- Ties two parallel legs of a drone's landing gear together, so that they do not rack when a skid drags on landing.
- Datum: midway between the legs; y runs from leg to leg, x outward, z along the legs.
- Leg axes at y = ±66.
- Each leg carries a clamp whose two ears point at the other leg: y = ±42.5 to ±55, 18 mm tall, outer faces at x = ±4.75. An M3 screw along x closes them at y = ±48.
- Load: two rungs share a skid drag of 184 N acting 474 mm below the legs' upper joint. That puts about 330 N across each rung end, along z.
- Low weight matters, because the frame flies.
- Sun, mud and pesticide.
- 12,000 are needed yearly.

Each end is a 4.25 mm tab that lies behind the clamp's ears. Two ear screws pass through it, so the clamp and the rung share them. The full section begins 1 mm from the ears' ends. The play of the screws in their 3.4 mm holes lets the rung turn 2.5° either way, which brings the shoulder's edge 0.6 mm nearer. So the screws bear before the shoulder touches. The joint's slack is to be tested.

Between the tabs the rung is 15 mm wide and 28 mm tall. Three through windows leave two 2 mm walls and thin cross walls, which saves weight and lets the part cool evenly in the mould. Thinned by their draft, the two walls have a section modulus of 465 mm³. At the shoulder, 330 N x 41.5 mm = 13.7 N·m gives 29 MPa. The wall behind the tab takes the load first, and could carry it alone at 59 MPa, which PA6-GF30 bears.

A rung 18 mm tall, with one screw at each end, would not carry this load. About that screw the moment is 330 N x 48 mm = 15.8 N·m. Apart from the screw's friction, only the ears' pressure on the shoulder's edge would resist it, 9 mm from the screw. That is 1,760 N on a 2 mm cross wall, and 138 MPa in the tab's screw hole (3 x 4.25 mm). So the rung is 28 mm tall, with two M3 screws at each end, at z = ±9. Each screw takes 15.8 N·m / 18 mm = 880 N along y and 165 N along z, together about 900 N. That is 70 MPa in the tab and 85 MPa in the 3.5 mm ear, which PA6-GF30 carries. The rung weighs 18 g, 6 g more than the lower one would.

The clamps' designer is asked for ears to match, on the plain clamps and on the tank brackets: 28 mm tall, which is the length of their sleeves, with two 3.4 mm holes at z = ±9. The M3 x 20 screws go in from the inner side. The other way round, the upper rung's would end 1.5 mm from the tank.

The mould parts across the windows. One slide forms all four screw holes.

CAD program (CadQuery, mm):

```python
"""Rung. Two walls with windows between them, and a tab behind each clamp's ears."""

import math
import cadquery as cq

RIB_DRAFT = 0.6  # ribs and cores
CLEAR = {3: 3.4, 4: 4.5, 5: 5.5, 6: 6.6}  # clearance holes
LEG_Y = 66
CLAMP_SCREW = 18
EAR_T = 3.5
SLIT = 2.5
RUNG_H, RUNG_X, RUNG_WALL, RUNG_WINDOWS = 28, (-9, 6), 2, 3
RUNG_SCREW_Z = 9  # two screws at each end, so far above and below the middle


def tan(angle):
    return math.tan(math.radians(angle))


def block(x0, x1, width, half):
    """A block drafted to both sides of its parting."""
    return (
        cq.Workplane("XY")
        .center((x0 + x1) / 2, 0)
        .rect(x1 - x0, width)
        .extrude(half, both=True, taper=RIB_DRAFT)
    )


def window_core(x0, x1, width, half, radius):
    """A core widening to both sides of its parting, with the same corner radius all the way."""
    grow = 2 * half * tan(RIB_DRAFT)
    middle = cq.Sketch().rect(x1 - x0, width).vertices().fillet(radius)
    outside = cq.Sketch().rect(x1 - x0 + grow, width + grow).vertices().fillet(radius)
    return (
        cq.Workplane("XY")
        .placeSketch(middle, outside.moved(cq.Location(cq.Vector(0, 0, half))))
        .loft(ruled=True)
        .mirror("XY", union=True)
        .translate(((x0 + x1) / 2, 0, 0))
    )


EAR_FACE = SLIT / 2 + EAR_T

(back, front), half, end = RUNG_X, RUNG_H / 2, LEG_Y - CLAMP_SCREW - 6.5  # the shoulder stays 1 clear of the ears
pitch = (2 * end - RUNG_WALL) / RUNG_WINDOWS
window = window_core(back + RUNG_WALL, front - RUNG_WALL, pitch - RUNG_WALL, half + 1, 1.5)

rung = block(back, front, 2 * end, half).union(block(back, -EAR_FACE, 2 * (end + 11.3), half))
for i in range(RUNG_WINDOWS):
    rung = rung.cut(window.translate((0, (i - (RUNG_WINDOWS - 1) / 2) * pitch, 0)))

screws = (
    cq.Workplane("YZ")
    .rarray(2 * (LEG_Y - CLAMP_SCREW), 2 * RUNG_SCREW_Z, 2, 2)
    .circle(CLEAR[3] / 2)
    .extrude(back - 1)
)
rung = rung.cut(screws)

result = rung
```
